- The movable rear edge of a drone's tailplane, for pitch control.
- Datum: the hinge axis, with X from the centreline.
- Tailplane: a notch from X −150.5 to 150.5, closed 7.6 ahead of the axis. Two lugs, 6 wide and 7 in diameter, stand at X −60 and 70. The trailing edge lies 39 behind the axis.
- Hinge: a 2 mm carbon rod along the whole span, drawn out sideways for repair; plain bushes 3.5 in diameter and 3 long are available.
- Drive: a pushrod at X 16 to 18.5, 20 mm below the axis, with a bush 4.5 in diameter.
- Travel: ±25°.
- Loads: 0.13 N m from the air at 30 m/s; if the servo stalls, 125 N square to the 20 mm lever, which is 138 N in the pushrod at full travel.
- Slack at the surface is unwelcome, as it invites flutter.
- Built 40 times a year.

Air asks almost nothing of this surface; a stalled servo asks the most. Its 125 N acts on a horn 2.5 mm thick and 21 mm wide at the foot. With 16 mm of lever that gives about 11 MPa. The horn is printed on, over a solid rib, so there is no joint to work loose.

The body is a hollow wedge of sintered PA12 with 0.8 mm skin and four ribs. Its round nose of 6 mm radius turns within the 7.6 mm gap. A 4.5 mm passage through the ribs lets the powder out.

A sintered bore alone would leave slack on the rod, so a bush is bonded beside each lug slot. Elsewhere the bore is 2.4 mm and clears the rod. Only the slot at X 70, the one nearer the horn, is close to its lug, with 0.3 mm each side. The other has 2 mm, so the two cannot bind.

Building along the span keeps section and bores true.

The model, in CadQuery:

```python
"""Elevator."""

import math
import cadquery as cq

SKIN = 0.8
RIB = 0.8
SLIDE = 0.4
TRAILING_EDGE = 1.2
HINGE_ROD = 2
LUG_WIDTH = 6
LUG_PLAY = (0.3, 2)
HINGE_BUSH = (3.5, 3)
HORN_BUSH = 4.5
BUSH_SEAT = 0.1
ARM = 20
ARM_THICK = 2.5
TAIL_LEADING = 1665
TAIL_CHORD = 188
ELEVATOR_STATION, ELEVATOR_HALF, ELEVATOR_LUGS, ELEVATOR_HORN = 1814, 150, (-60, 70), 16
TAIL_NOSE = 6.0


def box(xs, ys, zs):
    size = [max(s) - min(s) for s in (xs, ys, zs)]
    return cq.Workplane("XY", origin=(min(xs), min(ys), min(zs))).box(*size, centered=False)


def rod(start, end, d, y=0):
    """A rod along x."""
    return cq.Workplane("YZ", origin=(start, y, 0)).circle(d / 2).extrude(end - start)


def bush_seat(start):
    return rod(start, start + HINGE_BUSH[1], HINGE_BUSH[0] + BUSH_SEAT)


def slot_half(x, lugs, horn):
    """Half the width of a surface's slot for the lug at x."""
    return LUG_WIDTH / 2 + LUG_PLAY[x != min(lugs, key=lambda lug: abs(lug - horn))]


def flap(radius, chord, start, end, lugs, horn):
    """A control surface about its hinge, which is the x axis."""

    def section(a, b, wall):
        share = 1 - (2 * wall + 0.8 - TRAILING_EDGE) / (2 * radius - TRAILING_EDGE) if wall else 1
        edge, r = 0.4 if wall else TRAILING_EDGE / 2, radius - wall
        return (
            cq.Workplane("YZ", origin=(a, 0, 0))
            .moveTo(0, r)
            .threePointArc((r, 0), (0, -r))
            .lineTo(-chord * share, -edge)
            .lineTo(-chord * share, edge)
            .close()
            .extrude(b - a)
        )

    bays = math.ceil((end - start) / 130)
    ribs = [start + (end - start - RIB) * k / bays for k in range(bays + 1)]
    slots = [(x - slot_half(x, lugs, horn), x + slot_half(x, lugs, horn)) for x in lugs]
    knuckles = [box((a - 2, b + HINGE_BUSH[1] + 1), (-5.6, 10), (-10, 10)) for a, b in slots]
    knuckles.append(box((horn - 0.5, horn + ARM_THICK + 0.5), (-100, 10), (-10, 10)))  # the horn stands on a rib

    surface = section(start, end, 0)
    for a, b in zip(ribs, ribs[1:]):
        bay = section(a + RIB, b, SKIN)
        for knuckle in knuckles:
            bay = bay.cut(knuckle)
        surface = surface.cut(bay)
    for slot in slots:
        surface = surface.cut(box(slot, (-4.4, 10), (-10, 10))).cut(bush_seat(slot[1]))
    surface = surface.cut(rod(start - 1, end + 1, HINGE_ROD + SLIDE))
    surface = surface.cut(rod(start - 1, end + 1, 4.5, y=-11))  # lets the powder out

    arm = (
        cq.Workplane("YZ", origin=(horn, 0, 0))
        .polyline([(0, -4), (3.5, -ARM), (-3, -ARM - 1.8), (-24, -1.5), (-16, -1.5), (-14, -4)])
        .close()
        .extrude(ARM_THICK)
    )
    eye = cq.Workplane("YZ", origin=(horn, 0, -ARM))
    arm = arm.union(eye.circle(HORN_BUSH / 2 + 2).extrude(ARM_THICK))
    arm = arm.cut(eye.circle((HORN_BUSH + BUSH_SEAT) / 2).extrude(ARM_THICK))
    return surface.union(arm)


chord = TAIL_LEADING + TAIL_CHORD - ELEVATOR_STATION

result = flap(TAIL_NOSE, chord, -ELEVATOR_HALF, ELEVATOR_HALF, ELEVATOR_LUGS, ELEVATOR_HORN)
```
